We need 100,000 of these a year, five to a motor. Each slides in a slot of an air motor's rotor and seals against the cylinder.

From the rotor's axis: the slot is 2.1 mm wide, its floor is at radius 4.2, and the rotor's outside is at 11.25. The cylinder's wall lies 11.32 mm away at the bottom and 14.68 at the top, so the vane moves in and out once a turn. The rotor is 34.9 mm long, between flat plates 35 mm apart. To lift the vanes at the start, grooves in both plates bring air to the slots' ends at radii from 5.7 to 7.7, beginning 32° from the bottom.

Speed is 16,000 rpm, in either direction, with up to 7 bar on one side. Users often forget the oil.

Phenolic laminate runs on steel with little oil, and it is light. A vane weighs about 0.55 g, so at 16,000 rpm it presses on the wall with up to 18 N; steel would press nearly six times as hard.

It is 2 mm thick, which leaves 0.1 mm in the slot, and as long as the rotor. The tip is a full round of 1 mm radius, so it seals in both directions and at every angle to the wall.

The height is 6.8 mm in the middle. Pushed fully in, that clears the slot's floor by 0.3 mm; fully out, 3.4 mm stays guided. At the ends a straight back would cover the plates' air grooves just when the vane must be lifted. So the back is curved, and the ends are only 4.5 mm high and leave most of the grooves' width open.

It is milled from strip on edge, with both faces cut in one set-up to hold the thickness.

The model, in FreeCAD:

```python
"""Vane. y = 0 is the middle of its round tip."""

import FreeCAD as App
import Part
from FreeCAD import Vector

CYLINDER_L = 35
END_PLAY = 0.05
VANE_T = 2
VANE_H = 6.8
VANE_END = 4.5

ROTOR_L = CYLINDER_L - 2 * END_PLAY

r = VANE_T / 2

# side view, left open above the tip
outline = Part.makePolygon([
    Vector(0, r - VANE_END, -r),
    Vector(0, VANE_T, -r),
    Vector(ROTOR_L, VANE_T, -r),
    Vector(ROTOR_L, r - VANE_END, -r),
])
belly = Part.Arc(
    Vector(ROTOR_L, r - VANE_END, -r),
    Vector(ROTOR_L / 2, r - VANE_H, -r),
    Vector(0, r - VANE_END, -r),
).toShape()
side = Part.Face(Part.Wire(outline.Edges + [belly])).extrude(Vector(0, 0, VANE_T))

# cross-section with the round tip, longer than the vane is high
tip = Part.Arc(Vector(0, 0 - r, -0.0), Vector(0, 0, r), Vector(0, r, 0)).toShape() if False else Part.Arc(
    Vector(0, 0, -r), Vector(0, r, 0), Vector(0, 0, r)
).toShape()
flanks = Part.makePolygon([
    Vector(0, 0, r),
    Vector(0, -VANE_H, r),
    Vector(0, -VANE_H, -r),
    Vector(0, 0, -r),
])
section = Part.Face(Part.Wire([tip] + flanks.Edges)).extrude(Vector(ROTOR_L, 0, 0))

result = section.common(side).removeSplitter()
Part.show(result)
```
